- Guides a sprung plunger that stops a small robot from tipping backward.
- Datum: the plunger's axis at the top face of the base plate, z up.
- Plunger: acetal piston, 13.0 in diameter at its foot and slightly narrower at the top, 14 long. At rest its foot lies at z = 0. It must rise 9 mm and then stop.
- Spring inside the piston: 8.0 outside, 7.0 inside. Its upper end needs a centred seat at z = 23. It pushes with 0.6 N at rest and 1.25 N at full travel.
- When the plunger reaches its stop, up to 5 N goes into this part.
- Plate: 1.6 thick, with 2.4 holes at x = ±10.2. Tapping screws of 2.2 by 6.5 come up from below.
- Soldered pins of a circuit board begin at z = 28.
- One per robot, 3,000 a year.

One moulded cap does all three jobs. Its bore guides the piston, its roof at 23 mm seats the spring, and the same roof stops the 14 mm piston after 9 mm.

The bore needs draft, so it narrows from 13.4 mm at the mouth to 13.0 mm at the roof. The piston tapers the same way. Its foot is its widest part and rises only to z = 9, where the bore still leaves 0.25 mm in diameter. ABS makes an unlike pair with the acetal piston.

A hollow peg hangs 3 mm down from the roof. It is 6.8 mm across at its root and centres the 7.0 mm bore of the spring. It is hollow so that its wall stays about 1.2 mm, like the roof's and the bore's. Only at the bosses is the part thicker, about 2.7 mm between pilot hole and bore; a sink mark there would draw away from the piston. The top ends at 24.2 mm, below the board's pins.

Two bosses 6 mm high, with 1.7 mm pilot holes, give the screws 4.9 mm of thread.

The model, in build123d:

```python
"""Tail guide. Guides the skid's piston; the roof seats the spring and stops the piston. z = 0 lies on the chassis."""

from math import radians, tan
from build123d import *

UP = (Align.CENTER, Align.CENTER, Align.MIN)
SIDES = (-1, 1)
DRAFT = 1
CUP_BOSS_D = 5
CUP_PILOT = 1.7
TAIL_TRAVEL = 9
TAIL_WALL = 1.2
TAIL_PLAY = 0.25
PISTON_D = 13
PISTON_L = 14
GUIDE_H, GUIDE_SCREW_X, GUIDE_BOSS_H, GUIDE_PEG_D, GUIDE_PEG_H = PISTON_L + TAIL_TRAVEL, 10.2, 6, 6.8, 3


def mirrored(points):
    return [(s * x, y) for x, y in points for s in SIDES]


lean = tan(radians(DRAFT / 2))
top, peg_r, peg_z = GUIDE_H + TAIL_WALL, GUIDE_PEG_D / 2, GUIDE_H - GUIDE_PEG_H
mouth_r = (PISTON_D + TAIL_PLAY) / 2 + TAIL_TRAVEL * lean
roof_r = mouth_r - GUIDE_H * lean
with BuildPart() as guide:
    with BuildSketch():
        SlotCenterToCenter(2 * GUIDE_SCREW_X, CUP_BOSS_D)
        Circle(mouth_r + TAIL_WALL / 2, mode=Mode.SUBTRACT)
    extrude(amount=GUIDE_BOSS_H, taper=DRAFT)
    with BuildSketch(Plane.XZ) as section:
        Polygon((mouth_r + 0.3, 0), (mouth_r + TAIL_WALL, 0), (roof_r + TAIL_WALL, top), (peg_r - 1, top), (peg_r - 1.6, peg_z + TAIL_WALL), (0, peg_z + TAIL_WALL),
                (0, peg_z), (peg_r - 0.6, peg_z), (peg_r, GUIDE_H), (roof_r, GUIDE_H), (mouth_r, 0.3), align=None)
        fillet(section.vertices().group_by(Axis.Y)[-1].sort_by(Axis.X)[-1], 1)
    revolve(axis=Axis.Z)
    with Locations(*mirrored([(GUIDE_SCREW_X, 0)])):
        Cylinder(CUP_PILOT / 2, GUIDE_BOSS_H, align=UP, mode=Mode.SUBTRACT)
        Cone(CUP_PILOT / 2 + 0.3, CUP_PILOT / 2, 0.3, align=UP, mode=Mode.SUBTRACT)

result = guide.part
```
